Design the hub that joins two roller carriers to a gearmotor shaft; 300 a year. Zero is the outer face of the motor's bracket.

The shaft is 8 mm in diameter and ends at 17.7 mm. A flat, 3 mm from its axis, runs from 2.7 mm to the end. Four screw heads stand 3 mm proud of the bracket on a 28 mm circle.

Each carrier is 4.94 mm thick, with an 18.15 mm bore that has a flat 8.275 mm from the axis, and six 3.3 mm holes on a 25 mm circle. Five barrel-shaped rollers, 13 mm in diameter and 19 mm long, lie in its middle plane, 23.5 mm from the axle; their outline follows the wheel's 60 mm circle. Rivet ends stand up to 0.9 mm proud between them. The two rows must be staggered by 36°.

The motor stalls at 1.77 N m, and the floor pushes with up to 140 N. The wheel must come off with hand tools, from outside.

The stagger comes from the hub itself. Its two 18 mm seats have flats 8.2 mm from the axis that face opposite ways, and half a turn of a five-roller carrier is a 36° stagger. Both carriers can therefore be the same part.

Between the seats is a flange 31 mm across and 7.5 mm thick. A roller stands 4.0 mm out of its carrier, opposite the other row's rivet ends, so at least 2.6 mm stays free there. The gap is least where the roller ends of the two rows overlap: each stands 3.06 mm out, which leaves 1.4 mm along the axle. Three bolts pass through flange and carriers.

The boss is 16 mm in diameter and 11 mm long. Two opposed M4 set screws, one of them on the shaft's flat, sit 5.5 mm from its end. The rollers reach back to 7.0 mm from that end, so a 2 mm key still passes beside them. The 4 mm wall holds a full diameter of thread.

It is turned from 6061-T6 bar in two chuckings, with the flats and bolt holes milled and the set-screw holes drilled in a jig.

The part in FreeCAD (millimetres):

```python
"""Hub. The boss with the set screws faces the motor; the flange spaces the two rows.
z = 0 is the boss's end, 1 mm outside the bracket's outer face; z points away from the motor."""

import math

import FreeCAD as App
import Part
from FreeCAD import Vector

M4 = 4
M3_HOLE = 3.3
CHEEK_T, CORE_T = 1.52, 1.9  # a carrier is a core between two cheeks
CARRIER_T = CORE_T + 2 * CHEEK_T
WHEEL_PCD, WHEEL_BOLTS = 25, 3  # a socket fits between each nut and the hub
HUB_D, HUB_BOSS_L, HUB_CHAMFER = 16, 11, 0.4  # on an 8 mm shaft, 16 holds a full diameter of set screw
SEAT_D, SEAT_FLAT = 18, 8.2  # a flat, so far from the axis, keys each row; the two flats face opposite ways and so stagger the rows
FLANGE_D, FLANGE_T = 31, 7.5
HUB_L = HUB_BOSS_L + 2 * CARRIER_T + FLANGE_T
FLANGE_Z = HUB_BOSS_L + CARRIER_T
SET_SCREW_Z = 5.5
SET_SCREW_ANGLES = (90, -90)
SHAFT_D = 8

boss, seat, flange = [
    Part.makeCylinder(d / 2, length, Vector(0, 0, z))
    for d, z, length in ((HUB_D, 0, HUB_L), (SEAT_D, HUB_BOSS_L, HUB_L - HUB_BOSS_L), (FLANGE_D, FLANGE_Z, FLANGE_T))
]
hub = boss.fuse([seat, flange]).removeSplitter()
hub = hub.cut(Part.makeCylinder(SHAFT_D / 2, HUB_L))  # H7, for the gearmotor's 8 mm shaft

# every rim but the inside corners, given as radius and z
corners = ((HUB_D / 2, HUB_BOSS_L), (SEAT_D / 2, FLANGE_Z), (SEAT_D / 2, FLANGE_Z + FLANGE_T))
rims = [
    e for e in hub.Edges
    if isinstance(e.Curve, Part.Circle)
    and not any(abs(e.Curve.Radius - r) < 1e-4 and abs(e.Curve.Center.z - z) < 1e-4 for r, z in corners)
]
hub = hub.makeChamfer(HUB_CHAMFER, rims)

cuts = [
    Part.makeBox(SEAT_D, SEAT_D, CARRIER_T, Vector(SEAT_FLAT, -SEAT_D / 2, HUB_BOSS_L)),
    Part.makeBox(SEAT_D, SEAT_D, CARRIER_T, Vector(-SEAT_FLAT - SEAT_D, -SEAT_D / 2, FLANGE_Z + FLANGE_T)),
]
for i in range(WHEEL_BOLTS):
    a = 2 * math.pi * i / WHEEL_BOLTS
    center = Vector(WHEEL_PCD / 2 * math.cos(a), WHEEL_PCD / 2 * math.sin(a), FLANGE_Z)
    cuts.append(Part.makeCylinder(M3_HOLE / 2, FLANGE_T, center))
for angle in SET_SCREW_ANGLES:
    a = math.radians(angle)
    cuts.append(Part.makeCylinder(M4 / 2, HUB_D, Vector(0, 0, SET_SCREW_Z), Vector(math.cos(a), math.sin(a), 0)))

result = hub.cut(cuts)
Part.show(result)
```
